A robot's wrist brake catches a hard stainless wheel that sits loose on the motor shaft, and two of these parts, one on each face, pass the shaft's torque to it by dry friction. The shaft is 30 mm across with two flats 28 mm apart, and the wheel's bore is 30.3 mm. A spring presses the stack with 80 N against a backing hub of 38 mm diameter; the brake pin works no closer than 23.5 mm to the axis. The clutch has to hold 0.31 N m at the shaft and must slip before 0.70 N m, or the gear behind it suffers. Make 150 a year.

The torque window sets the size. With an outside of 38 mm, equal to the backing hub, and the wheel's 30.3 mm bore inside, the mean friction radius is 17.1 mm. Two faces then slip at 2 x 0.16 x 80 x 0.0171 = 0.44 N m, and at a friction of 0.24 at 0.66 N m. Both lie inside the window, but the friction itself has to be tried on the first joints.

Phosphor bronze runs dry on hard stainless steel without seizing, and the pressure is only 80 / 413 = 0.19 MPa.

The bore has two flats 28.3 mm apart, which turn the washer with the shaft. All rubbing therefore happens on the wheel, and neither spring nor hub wears. A play of 0.15 mm lets the washer slide along the shaft and lie flat.

It is laser cut from hard-rolled strip, 0.61 mm thick, and tumbled, since a burr would score the wheel.

The part in CadQuery (millimetres):

```python
"""Small friction washer."""

import cadquery as cq

FRICTION_T, CLUTCH_FLAT, CLUTCH_PLAY = 0.61, 1, 0.15

d = 90
journal = 30
hub_r = journal / 2 + 4

# How far the two flats lie from the axis
clutch_flats = journal / 2 - CLUTCH_FLAT

bore = (
    cq.Workplane("XY")
    .circle(journal / 2 + CLUTCH_PLAY)
    .extrude(FRICTION_T)
    .intersect(cq.Workplane("XY").rect(d, 2 * (clutch_flats + CLUTCH_PLAY)).extrude(FRICTION_T))
)
washer = cq.Workplane("XY").circle(hub_r).extrude(FRICTION_T).cut(bore)

result = washer
```
